The impeller of a seawater pump turns on a fixed pin at 3,200 rpm, often day and night. The pin is this part. Seawater up to 45 C is its only lubricant. Z = 0 is the floor of the socket that holds its rear end, and Z points toward the inlet.

- **Socket:** plastic, Z = 0 to 7.5, shaped to fit the pin and stop it turning.
- **Rear thrust washer:** Z = 7.5 to 9.5. It must not turn, and its hole will be cut to suit.
- **Impeller's bushing:** graphite, 6 mm bore with a 0.6 mm chamfer at each end, Z = 9.5 to 43.5. It can move 0.5 mm forward. Running play is to be 0.05 to 0.1 mm.
- **Front thrust washer:** Z = 44 to 46, again kept from turning.
- **Cover's hub:** steadies the front end between Z = 46 and 54. The inlet ahead of it is open to Z = 72.
- **Service:** front washer and impeller slide off forward, with the pin in place.

One pin goes into each pump, so we need 20,000 a year.

At 3,200 rpm the bushing slides over the pin at π x 0.00593 x 53 = 1 m/s, with nothing but seawater between them. Alumina is hard enough for that and does not corrode. The rod is extruded, its flats and chamfers are cut before firing, and its round is ground afterwards.

The ground diameter is 5.93 mm, which gives 0.07 mm of play in the 6 mm bushing. It is the same from end to end, so impeller and washer slide off forward.

A flat 0.5 mm deep at each end keys the parts that must not turn. The rear flat is 9.6 mm long and serves socket and washer. The front one starts at Z = 43.5, just behind the front washer. Between them the journal is fully round for 33.9 mm, from Z = 9.6 to 43.5. Inside its chamfers the bushing bears from Z = 10.1 to 42.9, and up to 43.4 once it has moved forward, so it does not run over a flat's edge.

The pin is 60 mm long. It passes through the cover's hub, so it is held at both ends and does not carry the impeller as a cantilever. Chamfers of 1 mm lead it into socket and hub.

The model, in FreeCAD:

```python
"""Spindle."""

import FreeCAD as App
import Part
from FreeCAD import Vector

PLAY = 0.1
SOCKET_DEPTH = 7.5
ENTRY = 1
IMPELLER_AT = 52
HUB_H = 8
STEM_L = 25
BUSH_PROUD = 0.5
SPINDLE_D, SPINDLE_L, SPINDLE_FLAT = 5.93, 60, 0.5  # the journal is round; a flat at each end keys washer and socket
THRUST_T = 2
END_FLOAT = 0.5
REAR_THRUST_AT = IMPELLER_AT - STEM_L - BUSH_PROUD - THRUST_T
FRONT_THRUST_AT = IMPELLER_AT + HUB_H + BUSH_PROUD + END_FLOAT
SPINDLE_AT = REAR_THRUST_AT - SOCKET_DEPTH
SPINDLE_FLATS = [(0, SOCKET_DEPTH + THRUST_T + PLAY), (FRONT_THRUST_AT - END_FLOAT - SPINDLE_AT, SPINDLE_L)]

spindle = Part.makeCylinder(SPINDLE_D / 2, SPINDLE_L)
spindle = spindle.makeChamfer(ENTRY, [e for e in spindle.Edges if isinstance(e.Curve, Part.Circle)])
for start, end in SPINDLE_FLATS:
    corner = Vector(-SPINDLE_D / 2, SPINDLE_D / 2 - SPINDLE_FLAT, start)
    spindle = spindle.cut(Part.makeBox(SPINDLE_D, 2 * SPINDLE_FLAT, end - start, corner))

result = spindle
Part.show(result)
```
